Greased toy gears need closing in, and their pins need holding at the free end. The gears stand on a plate whose face is at z = −0.8; they point toward −z. The shaft axis is at x = y = 0.

Wheels: (7.67, 6.80), tip radius 6.24, ends at z = −7.6; (−0.80, 9.16), radius 7.04, ends at −11.4; (0, 0), radius 7.44, ends at −11.9. The first two turn on 1.5 mm pins that end at −14.0 at most. The third sits on a 2.44 mm shaft that goes on outward. At (11.5, 0) a motor shaft ends at −5.2 with a pinion pressed on, which must not work off.

The plate offers two posts, at (−10, 4) and (11.5, −8.6), ending at −12.1, for 1.7 mm screws. A rib 1 mm high runs round gears and posts; its outer face lies 0.75 mm outside the tips and 4.45 mm from the posts' axes. The ball's inside radius is 24 mm, with screw bosses about 4 mm across at radius 19.8 and 60, 180 and 300°. Annual quantity: 200,000.

The cover carries only pin loads, so it is an ABS moulding with a 1.1 mm wall. It follows the line round the gears and posts rather than a circle, which keeps it clear of the ball's screw bosses. Its rim drops over the plate's rib, which laps the joint but stands 0.15 mm clear all round. The pins locate the cover: they enter their bores before the rim reaches the rib, and have only 0.05 mm round them at the bores' ends.

The inside floor is at z = −12.1. It seats on the posts and leaves 0.2 mm to the third wheel's hub. Bosses come down to 0.2 mm from the two other gears and limit their end play. Their blind bores are 1.6 mm across and reach z = −14.3, so there is at least 0.3 mm beyond each pin, and the cover always seats on its rim and posts, never on a pin. Outside, the bosses stand proud to keep a full wall over those bores.

A 2.4 mm post ends 0.6 mm from the motor's shaft and stops the pinion from working off. The output shaft leaves by a 3 mm hole. The pins that form the bores stand in the mould's core.

CAD program (build123d, mm):

```python
"""Gear cover."""

import math
from build123d import *

DRAFT = 1  # degrees, on moulded walls
CORE_DRAFT = 0.6  # degrees, on ribs, bosses and bores
PLAY = 0.2  # between moulded pieces that run
LEAD_IN = 0.3
ROOT_R = 0.3  # in the inside corners of mouldings
SCREW_HOLE_D = 2
PLATE_HALF = 0.8
MOTOR_X = 11.5
MOTOR_SHAFT_L = 6
MODULE = 0.4
SHIFT = 0.4
STAGES = (9, 30), (10, 34), (10, 36)  # teeth of pinion and wheel, from the motor on
CENTRES = [MODULE * (pinion + wheel) / 2 for pinion, wheel in STAGES]
SECOND_ANGLE = 95
PINION_STOP_D = 2.4
PINION_STOP_GAP = 0.6
FIRST_Z = -2.4, -4.4, -7.6  # wheel face, step, pinion end
SECOND_Z = -5, -7.4, -11.4
OUTPUT_Z = -8, -11.2, -11.9  # wheel face, other face, hub end
PIN_D = 1.5
PIN_L = 13.8
PIN_BOSS_D = 3.6
PIN_END_PLAY = 0.3  # so that the cover seats on its rim and posts, and not on the pins
BORE_FLOOR_Z = -0.2  # of the blind bores in the plate
PIN_END_Z = BORE_FLOOR_Z - PIN_L - PIN_END_PLAY  # the floor of the blind bores in the cover
COVER_Z, COVER_WALL = OUTPUT_Z[2] - PLAY, 1.1
COVER_POSTS = [(-10, 4), (MOTOR_X, -8.6)]
SHAFT_HOLE_D = 3


def polar(radius, angle):
    return radius * math.cos(math.radians(angle)), radius * math.sin(math.radians(angle))


def bearing(start, end):
    return math.degrees(math.atan2(end[1] - start[1], end[0] - start[0]))


def first_gear_centre():
    """Where the first gear meshes with both the motor's pinion and the second gear."""
    span = math.dist(MOTOR_AT, SECOND_AT)
    corner = math.degrees(math.acos((CENTRES[0] ** 2 + span**2 - CENTRES[1] ** 2) / (2 * CENTRES[0] * span)))
    x, y = polar(CENTRES[0], bearing(MOTOR_AT, SECOND_AT) - corner)
    return MOTOR_X + x, y


MOTOR_AT, SECOND_AT = (MOTOR_X, 0), polar(CENTRES[2], SECOND_ANGLE)
FIRST_AT = first_gear_centre()


def turned(*points):
    """A solid of revolution about z through (radius, z) points."""
    with BuildPart() as solid:
        with BuildSketch(Plane.XZ):
            with BuildLine():
                Polyline(*points, close=True)
            make_face()
        revolve(axis=Axis.Z)
    return solid.part


def post(d, tip, root, draft=CORE_DRAFT):
    """A boss or a core pin on the z axis, d across at its tip."""
    return turned((0, tip), (d / 2, tip), (d / 2 + abs(root - tip) * math.tan(math.radians(draft)), root), (0, root))


def bore(d, floor, mouth, draft=0):
    """A hole on the z axis with a lead-in at its mouth."""
    way, r = math.copysign(1, mouth - floor), d / 2 + abs(mouth - floor) * math.tan(math.radians(draft))
    return turned((0, floor), (d / 2, floor), (r, mouth - way * LEAD_IN), (r + LEAD_IN / 2, mouth), (0, mouth))


def drafted(outline, root, tip, draft=CORE_DRAFT):
    """An outline at z = root, drawn out to z = tip with draft."""
    with BuildPart() as solid:
        with BuildSketch():
            add(outline)
        extrude(amount=abs(tip - root), taper=draft)
        if tip < root:
            mirror(about=Plane.XY, mode=Mode.REPLACE)
    return solid.part.moved(Location((0, 0, root)))


def inside_corners(part):
    """The sharp inside edges of a moulding, but for the floors of small bores."""
    faces = {}
    for face in part.faces():
        for edge in face.edges():
            faces.setdefault(edge, []).append(face)
    found = []
    for edge, pair in faces.items():
        at = edge @ 0.5
        first, second = pair[0].normal_at(at), pair[-1].normal_at(at)
        in_bore = edge.geom_type == GeomType.CIRCLE and edge.is_closed and edge.radius < 3.5 and (first + second).dot(edge.arc_center - at) > 0
        if first.dot(second) < 0.7 and not in_bore and part.is_inside(at + (first - second) * 0.02):
            found.append(edge)
    return ShapeList(found)


def gear_outline(more):
    """The line round the gears and the cover's posts, and so much further out."""
    room = [MODULE * (wheel / 2 + 1 - SHIFT) + 0.7 for _, wheel in STAGES]
    circles = [(FIRST_AT, room[0]), (SECOND_AT, room[1]), (COVER_POSTS[0], 4.4), ((0, 0), room[2]), (COVER_POSTS[1], 4.4)]
    pairs = list(zip(circles, circles[1:] + circles[:1]))
    normals = [bearing(a, b) - math.degrees(math.acos((ra - rb) / math.dist(a, b))) for (a, ra), (b, rb) in pairs]
    rim = lambda at, r, angle: Vector(at) + Vector(polar(r + more, angle))
    with BuildSketch() as outline:
        with BuildLine():
            for k, (this, following) in enumerate(pairs):
                start, sweep_by = normals[k - 1], (normals[k] - normals[k - 1]) % 360
                ThreePointArc(*[rim(*this, start + sweep_by * f) for f in (0, 0.5, 1)])
                Line(rim(*this, normals[k]), rim(*following, normals[k]))
        make_face()
    return outline.sketch


def cover_room():
    return drafted(gear_outline(0.2), -PLATE_HALF, COVER_Z, DRAFT)


outside = COVER_Z - COVER_WALL
with BuildPart() as cover:
    add(drafted(gear_outline(0.2 + COVER_WALL), -PLATE_HALF, outside, DRAFT))
    fillet(cover.faces().sort_by(Axis.Z)[0].edges(), 1.4)
    add(cover_room(), mode=Mode.SUBTRACT)
    fillet(cover.edges().filter_by_position(Axis.Z, COVER_Z - 0.01, COVER_Z + 0.01), 0.4)
    for at, face in ((FIRST_AT, FIRST_Z[2]), (SECOND_AT, SECOND_Z[2])):
        with Locations(at):
            add([post(PIN_BOSS_D, face - PLAY, COVER_Z), post(PIN_BOSS_D + PLAY, PIN_END_Z - COVER_WALL, outside)])
            add(bore(PIN_D + PLAY / 2, PIN_END_Z, face - PLAY, CORE_DRAFT), mode=Mode.SUBTRACT)
    # A stop under the motor's shaft keeps the pinion on
    with Locations(MOTOR_AT):
        add(post(PINION_STOP_D, PLATE_HALF - MOTOR_SHAFT_L - PINION_STOP_GAP, COVER_Z))
    add(bore(SHAFT_HOLE_D, outside, COVER_Z, CORE_DRAFT), mode=Mode.SUBTRACT)
    with Locations(*COVER_POSTS):
        add(post(SCREW_HOLE_D, outside, COVER_Z, 0), mode=Mode.SUBTRACT)
    fillet(inside_corners(cover.part), ROOT_R)
    chamfer(cover.faces().sort_by(Axis.Z)[-1].inner_wires()[0].edges(), PLAY)

result = cover.part
```
